This is the main enclosure of a 1U rack power unit: front, top, bottom and ends. Positions are from the middle of the front wall's outer face.

- Height with finish: at most 43.65 mm.
- Front openings: outlets at +150 and +180 mm, 25 mm square; meter at +100 mm, 33.6 mm square; breaker at -175 mm, with an 11 mm neck that has flats 10 mm apart.
- A separate rear panel, 429 x 40.5 mm, closes the back. It has M3 threads 6 mm ahead of the rear edge: at 0 and ±182 mm along top and bottom, and ±11 mm from mid-height at the ends.
- Front outlets reach 24.7 mm in; those on the panel reach as far forward. Leave at least 5 mm between them.
- Mounting ears take M3 screws in the ends, ±11 mm from mid-height and 10.5 mm behind the front, with a second position 22 mm further back.
- Outlets see a 150 N push and a 67 N pull.
- The case is earthed through a bought M4 x 12 weld stud with a 9 mm flange, inside the front wall at -120 mm and 10 mm above the middle. A wire from the rear panel's earth stud is bolted to it.
- 20,000 a year.

Five walls fold from one blank of 1.21 mm DC01 steel. At 20,000 a year a progressive die pays for the blank and the long folds; the ends follow on a brake. The corners stay open, so nothing needs welding there. The earth stud, which the program leaves out, is welded to the bare steel before the powder goes on. Its thread and flange are masked, because powder under the wire's lug would insulate the case from earth.

The outside is 43.5 mm high, and 0.07 mm of powder on each face makes it 43.64 mm; the coat must stay within 0.075 mm there. The depth of 56 mm leaves 6.6 mm between the two rows of outlets. Inside, the rear panel has 0.3 mm of room all round, which the powder partly fills.

The breaker's hole is 11.3 mm with flats 10.3 mm apart, so the breaker can't turn while its nut is tightened. The rear screw holes are countersunk to 5.6 mm, which keeps the heads out of the height limit.

The ear screws need threads, and 1.21 mm holds only 2.4 turns of M3. Drawn collars add 1.2 mm, for nearly five. Four collars in a 22 mm square on each end give both ear positions.

CAD program (CadQuery, mm):

```python
"""Case."""

import cadquery as cq

LENGTH, HEIGHT, DEPTH = 432, 43.5, 56  # with its powder it stays within the 43.65 of 1U
SHEET = 1.21  # 18 gauge; every bend has one thickness as its inner radius
FIT = 0.3
SNUG = 0.15  # room round a bush that is keyed by its flats
PANEL_H = HEIGHT - 2 * (SHEET + FIT)
CASE_PAN = (LENGTH, HEIGHT, DEPTH, LENGTH, PANEL_H, 0.8)
SCREW, SCREW_HEAD = 3, 5.6
SINK_HOLE = 4.2
COLLAR_H = 1.2
SCREW_BACK, SCREW_PITCH, END_PITCH = 6, 182, 22  # from the rear edge; along the top; on the end walls
SCREW_X = (-SCREW_PITCH, 0, SCREW_PITCH)  # the same three in the bottom
END_Y = (-END_PITCH / 2, END_PITCH / 2)
EAR_Z = 10.5  # a square of four tapped holes begins here; the ear takes the front pair
BREAKER_X, METER_X = -175, 100
FRONT_X = [150 + 30 * i for i in range(2)]
OUTLET_CUT = 25
CUT_R = 0.8
BEZEL_CUT = 33.6
BREAKER_THREAD = 11
BREAKER_FLATS = 10
UP = (True, True, False)
BREAKER_HOLE = (BREAKER_THREAD + 2 * SNUG, BREAKER_FLATS + 2 * SNUG)


def flange(run, width, height, t, r):
    """A quarter bend, `run` long, that leaves the x axis toward +y, and the wall on it."""
    bend = (
        cq.Workplane("XZ")
        .rect(run, t, centered=(True, False))
        .revolve(90, (0, 2 * t), (1, 2 * t))
    )
    wall = (
        cq.Workplane("XY", origin=(0, 1.5 * t, 2 * t))
        .box(width, t, height - 2 * t, centered=UP)
        .edges("|Y and >Z")
        .fillet(r)
    )
    return bend.union(wall)


def pan(length, width, height, side, end, r):
    """A tray folded from one blank, with open corners; `side` and `end` are the widths of its walls."""
    floor_l, floor_w = length - 4 * SHEET, width - 4 * SHEET
    side_wall = flange(floor_l, side, height, SHEET, r).translate((0, floor_w / 2, 0))
    end_wall = flange(floor_w, end, height, SHEET, r).translate((0, floor_l / 2, 0))
    part = cq.Workplane("XY").box(floor_l, floor_w, SHEET, centered=UP)
    for wall, angles in ((side_wall, (0, 180)), (end_wall, (-90, 90))):
        for angle in angles:
            part = part.union(wall.rotate((0, 0, 0), (0, 0, 1), angle))
    return part


def flatted(d, flats):
    bar = cq.Workplane("XY").box(2 * d, flats, SHEET, centered=UP)
    return cq.Workplane("XY").circle(d / 2).extrude(SHEET).intersect(bar)


def on_sides(width, z):
    """Workplanes on the top and bottom walls, facing out, with x along the case."""
    return [cq.Workplane(cq.Plane((0, s * width / 2, z), (1, 0, 0), (0, s, 0))) for s in (-1, 1)]


def on_ends(length, z):
    """Workplanes on the end walls, facing out, with x across the case."""
    return [cq.Workplane(cq.Plane((s * length / 2, 0, z), (0, 1, 0), (s, 0, 0))) for s in (-1, 1)]


outlets = (
    cq.Workplane("XY")
    .pushPoints([(x, 0) for x in FRONT_X])
    .rect(OUTLET_CUT, OUTLET_CUT)
    .extrude(SHEET)
    .edges("|Z")
    .fillet(CUT_R)
)
meter = (
    cq.Workplane("XY")
    .center(METER_X, 0)
    .rect(BEZEL_CUT, BEZEL_CUT)
    .extrude(SHEET)
    .edges("|Z")
    .fillet(CUT_R)
)
breaker = flatted(*BREAKER_HOLE).translate((BREAKER_X, 0, 0))

case = pan(*CASE_PAN).cut(outlets).cut(meter).cut(breaker)

# countersunk screws along the rear edge
for plane in on_sides(HEIGHT, DEPTH - SCREW_BACK):
    case = (
        case.copyWorkplane(plane)
        .pushPoints([(x, 0) for x in SCREW_X])
        .cskHole(SINK_HOLE, SCREW_HEAD, 90, depth=SHEET)
    )
for plane in on_ends(LENGTH, DEPTH - SCREW_BACK):
    case = (
        case.copyWorkplane(plane)
        .pushPoints([(y, 0) for y in END_Y])
        .cskHole(SINK_HOLE, SCREW_HEAD, 90, depth=SHEET)
    )

# tapped collars for the ears
for z in (EAR_Z, EAR_Z + END_PITCH):
    for plane in on_ends(LENGTH, z):
        places = [(y, 0) for y in END_Y]
        case = (
            case.copyWorkplane(plane)
            .pushPoints(places)
            .circle((SCREW + SHEET) / 2)
            .extrude(-(SHEET + COLLAR_H))
            .copyWorkplane(plane)
            .pushPoints(places)
            .hole(SCREW, SHEET + COLLAR_H)
        )

result = case
```
